- Keeps dust in the bin of a robot vacuum when the fan stops or the bin is carried, and lets air in while the fan runs.
- The bin's mouth is 90 mm wide and 14 mm high, from 24 to 38 mm above the floor, in a flat, nearly upright wall. Air flows into the bin.
- The part sits on the wall's inner side. A filter frame begins at 48 mm; beside the mouth at least 8 mm are free.
- About 100 Pa should open it well.
- Fluff, grit and hair pass it; it opens and closes on every run.
- 100,000 a year.

With only 100 Pa to open it, a hinged plate would need a very free pivot in the middle of the dust. A film that bends needs none.

PET, 0.075 mm thick, is stiff enough to lie flat and springs back. Held just above the mouth, some 16 mm of it hang in the air stream. By pL⁴/(8Et³/12), with E at 4 GPa, 100 Pa bend its edge inward by about 6 mm. Twice the thickness would give an eighth of that.

The film measures 94 x 24 mm. It overlaps the mouth by 2 mm at the sides and the bottom, so that it closes against the wall and can't be blown outward through the mouth. Above the mouth 8 mm remain for a strip of tape, still below the filter. It is die-cut from sheet with 2 mm corners.

The model, in CadQuery:

```python
"""Bin flap. A film over the bin's mouth: some 100 Pa lift it, and it keeps the dust in.

Drawn lying flat: y is the height above the floor, and z = 0 is the side that lies on the wall."""

import cadquery as cq

MOUTH = (-45, 45, 24, 38)

FLAP, FLAP_T = (MOUTH[0] - 2, MOUTH[1] + 2, MOUTH[2] - 2, MOUTH[3] + 8), 0.075

x0, x1, y0, y1 = FLAP

result = (
    cq.Workplane("XY")
    .center((x0 + x1) / 2, (y0 + y1) / 2)
    .rect(x1 - x0, y1 - y0)
    .extrude(FLAP_T)
    .edges("|Z")
    .fillet(2)
)
```
